Over each track of our pump vehicle lies a flat deck. We need the piece that carries it forward and down round the front of the track, to stop thrown mud and stones.

With y rearward and z from the ground, the deck is 8 thick, has its top at z = 590 and ends at y = -150. The nose is to cover x = 546 to 840. The track turns round a circle of 216 mm radius about y = -105, z = 322, and this centre can move 45 forward when the track is tensioned. Cover the track down to at least z = 500. Hydraulic hoses hang in front, so stay behind y = -395. Toward x = 546 they swing back over the nose: the lower one, 13 thick, has its middle at y = -371 and z = 511 there, so stay below it too.

Someone will step on it: allow 1 kN at its front edge. A side skirt will be welded below its outer edge. Yearly need: 80.

The nose continues the deck in the same 8 mm S235, so the joint is a plain butt weld with flush faces.

It is a laser-cut rectangle, 294 wide, rolled once through about 47° to a 160 mm inner radius. A flat of some 50 mm remains at the deck, which keeps the weld out of the bend. A second flat slopes down to y = -381 and z = 476, lower than the cover asked for and behind the limit of y = -395. At the inner edge it passes under the lower hose with only about 9 mm to spare, and that hose moves with the vehicle's mast. It needs a spiral guard there, or it will chafe on the edge; a tie there would leave it too short at full lift.

With the track's front wheel moved fully forward, the rounded and sloping parts still clear the track by about 49 mm, which leaves room for mud. A large radius follows the track; a sharp fold would stand further off it and catch more dirt.

For the step: 1 kN × 231 mm on 294 × 8² / 6 = 3,136 mm³ is 74 MPa at the deck, before the skirt helps.

CAD program (build123d, mm):

```python
"""Fender nose. The program's x and y are the brief's y and z; its z runs across the nose, from the brief's x = 546."""

from build123d import *

DECK_Z, DECK_T = 590, 8
FENDER_X, FENDER_Y, NOSE_X = 840, (-150, 2060), 546
NOSE_PATH = [(FENDER_Y[0], DECK_Z), (-275, DECK_Z), (-381, 476)]
NOSE_R = 160


def outline(*corners, mode=Mode.ADD):
    """A polygon; a third number rounds that corner."""
    points = [c[:2] for c in corners]
    turn = sum(a[0] * b[1] - a[1] * b[0] for a, b in zip(points, points[1:] + points[:1]))
    with BuildSketch() as shape:
        Polygon(*(points if turn > 0 else points[::-1]), align=None)
        for c in corners:
            if len(c) > 2 and c[2]:
                fillet(shape.vertices().sort_by_distance((c[0], c[1], 0))[0], c[2])
    add(shape.sketch, mode=mode)


def beside(path, gap, radius=0):
    """The path moved to its left by gap. Its corners get the radius that the function radius gives for the turn there."""
    ways = [(Vector(*b) - Vector(*a)).normalized() for a, b in zip(path, path[1:])]
    moved = []
    for point, a, b in zip(path, ways[:1] + ways, ways + ways[-1:]):
        normal = Vector(-(a.Y + b.Y), a.X + b.X) / (1 + a.dot(b))
        moved.append((point[0] + gap * normal.X, point[1] + gap * normal.Y, radius(a.cross(b).Z) if radius and a != b else 0))
    return moved


def folded(path, thickness, radius):
    """The section of a folded sheet that lies to the left of path."""
    outline(*beside(path, 0, lambda turn: radius + thickness * (turn > 0)),
            *beside(path, thickness, lambda turn: radius + thickness * (turn < 0))[::-1])


with BuildPart() as nose:
    with BuildSketch():
        folded(NOSE_PATH, DECK_T, NOSE_R)
    extrude(amount=FENDER_X - NOSE_X)

result = nose.part
```
